We need the large gear of the first stage in a robot's forearm roll drive. It meets a 12-tooth pinion of module 1.25, 20°, profile shift +0.4, at 63.125 mm between centres, and the ratio is 89:12.

Measure along the shaft from the motor's flange. The pinion's teeth run from 9 to 24. The pinion hangs from the motor's shaft, so load it as near the flange as you can. The gear's own shaft has a 16.04 mm seat from 25 to 40, with a 5 mm key and a shoulder at 40. A bearing housing of 45 mm radius surrounds the shaft up to 24. Outside it is a ring-shaped channel, out to 58 mm radius, with its floor at 9.

Torque is 23 Nm rated and 58 peak, reversing. Play goes to the tool, so it must be small. Oil bath; 400 a year.

The teeth must lie near the flange while the shaft's seat starts only at 25, so the wheel is dished. Its rim, 12 wide, sits from 11 to 23 in the channel. The mesh is then centred 17 mm from the flange: 58 Nm / (55.6 mm × cos 20°) = 1,110 N bends the pinion with 19 Nm. A flat wheel in front of the bearing housing would mesh at about 30 and give 33 Nm.

The rim is bored to 94 mm, 2 clear of the housing, and keeps 6.5 mm under the tooth roots. A 5 mm web joins it to a hub 28 across, whose bore is 15 long and presses on by 0.04, with a keyway.

A profile shift of −0.4 matches the pinion's +0.4, so the centre distance stays standard. In 16MnCr5 it is turned, broached, hobbed, case-hardened and ground in the bore. Lapping with its pinion then leaves each tooth only 0.03 thin.

The model, in CadQuery:

```python
"""Lay wheel. z = 0 is the rim's face toward the motor, 11 from the motor's flange; z runs along the shaft, away from the motor."""

import math
import cadquery as cq

LAPPED = 0.01  # off a tooth's thickness, in a pair that is lapped and set
LEAD = 0.5  # lead-in chamfer
KEY_WIDTH, KEY_HEIGHT, KEY_DEPTH = 5, 5, 3  # DIN 6885
MODULE, TEETH, RIM_END, BORE, SHIFT, BACKLASH = 1.25, 89, 12, 16, -0.4, 3 * LAPPED
LAY_DISH, LAY_HUB_FROM, LAY_HUB_END = 47, 14, 29  # the lay wheel is dished, so that its rim meets the pinion 17 from the motor's flange
TIP = MODULE * (TEETH / 2 + 1 + SHIFT)


def polar(r, angle):
    return r * math.cos(math.radians(angle)), r * math.sin(math.radians(angle))


def half_tooth(r):
    """Half the angle, in radians, that a 20 degree involute tooth fills at radius r."""
    pressure, pitch_r = math.radians(20), MODULE * TEETH / 2
    there = math.acos(min(1, pitch_r * math.cos(pressure) / r))
    return (MODULE * (math.pi / 2 + 2 * SHIFT * math.tan(pressure)) - BACKLASH) / (2 * pitch_r) + math.tan(pressure) - pressure - math.tan(there) + there


# The blank, revolved from -x, where there is a gap between teeth
blank = (
    cq.Workplane(cq.Plane(origin=(0, 0, 0), xDir=(-1, 0, 0), normal=(0, 1, 0)))
    .polyline([
        (TIP, 0),
        (TIP, RIM_END),
        (52.5, RIM_END),
        (52.5, LAY_HUB_FROM + 5),
        (14, LAY_HUB_FROM + 5),
        (14, LAY_HUB_END),
        (BORE / 2 + LEAD, LAY_HUB_END),
        (BORE / 2, LAY_HUB_END - LEAD),
        (BORE / 2, LAY_HUB_FROM + LEAD),
        (BORE / 2 + LEAD, LAY_HUB_FROM),
        (LAY_DISH, LAY_HUB_FROM),
        (LAY_DISH, LEAD),
        (LAY_DISH + LEAD, 0),
    ])
    .close()
    .revolve(360, (0, 0, 0), (0, 1, 0))
)

# The gaps of a spur gear; a tooth points along +x
root, over = TIP - 2.25 * MODULE, TIP + 0.1
flank = [(r, 180 / TEETH - math.degrees(half_tooth(r))) for r in (root + f * (over - root) for f in (0, 0.1, 0.3, 0.6, 1))]
left, right = ([polar(r, s * a) for r, a in flank] for s in (1, -1))
gap = (
    cq.Workplane("XY")
    .moveTo(*left[0])
    .spline(left[1:], includeCurrent=True)
    .lineTo(over + 1, 0)
    .lineTo(*right[-1])
    .spline(right[-2::-1], includeCurrent=True)
    .close()
    .extrude(RIM_END)
    .val()
)
gaps = cq.Workplane("XY").polarArray(0, 180 / TEETH, 360, TEETH).eachpoint(lambda loc: gap.moved(loc))

keyway_top = BORE / 2 - KEY_DEPTH + KEY_HEIGHT + 0.3
keyway = cq.Workplane("XY").box(keyway_top, KEY_WIDTH, LAY_HUB_END, centered=(False, True, False))

result = blank.cut(gaps).cut(keyway)
```
